A robot's welding torch is live at up to 350 A and must be insulated from the metal block that holds it. Its 26 mm shank passes through a 32 mm hole in the 22 mm thick block, with a 40 mm wide shoulder on one side and a 32 mm nut on the other, 26 mm apart when tight; an M8 insulating screw enters the hole at mid-thickness and must stay free. A knock on the nozzle puts up to 12 N m on this joint before the torch breaks away, the place is hot and full of spatter, and each of 300 robots a year needs both ends of the hole insulated.

The same flanged bush serves both ends, so one part covers all 600. It is turned from phenolic laminate rod, which insulates, stands heat and doesn't creep away under the nut as a soft plastic would.

The spigot keeps 3 mm of laminate between shank and block. It is 6.5 mm long: the M8 screw takes the hole from 7 to 15 mm deep, so spigots over 7 mm long would foul it. A knock of 12 N m puts about 12 / 0.0155 = 774 N on each spigot, or 4.6 MPa over 26 × 6.5 mm.

The rim is 2 mm thick, which fills the 26 mm between the shoulder and the washer under the nut. At 46 mm across it stands 3 mm beyond the torch's shoulder, so that spatter can't easily bridge the edge. The spigot is 0.03 mm under the hole's size and slides in by hand.

A plain steel M20 washer, 21 × 37 × 3 mm, goes between nut and rim, one to each robot. The 32 mm nut is no wider than the hole, so without the washer none of it would press over the block, and its thrust would try to shear the 2 mm rim off the spigot. The washer reaches at least 2 mm past the hole's edge all round, even when it lies off centre on the thread. It sets the nut 29 mm from the shoulder instead of 26, and leaves it 9 of its 12 mm of thread.

The part in OpenSCAD (millimetres):

```openscad
// Torch bush.

$fn = 96;

FIT = 0.03;  // comes off a spigot or shaft that slides into its seat

BLOCK_BORE_D = 32;
SHANK_D = 26;
BUSH_RIM = 2;  // a 21 x 37 x 3 steel washer lies between the rim and the torch's nut
RIM_D = 46;
SPIGOT = 6.5;
EDGE = 0.3;

// The section (radius, z) of the bush, with every outer corner chamfered.
module section() {
    bore = SHANK_D / 2;
    spigot = (BLOCK_BORE_D - FIT) / 2;
    rim = RIM_D / 2;

    polygon([
        [bore + EDGE, -SPIGOT],
        [spigot - EDGE, -SPIGOT],
        [spigot, -SPIGOT + EDGE],
        [spigot, 0],
        [rim - EDGE, 0],
        [rim, EDGE],
        [rim, BUSH_RIM - EDGE],
        [rim - EDGE, BUSH_RIM],
        [bore + EDGE, BUSH_RIM],
        [bore, BUSH_RIM - EDGE],
        [bore, -SPIGOT + EDGE]
    ]);
}

rotate_extrude() section();
```
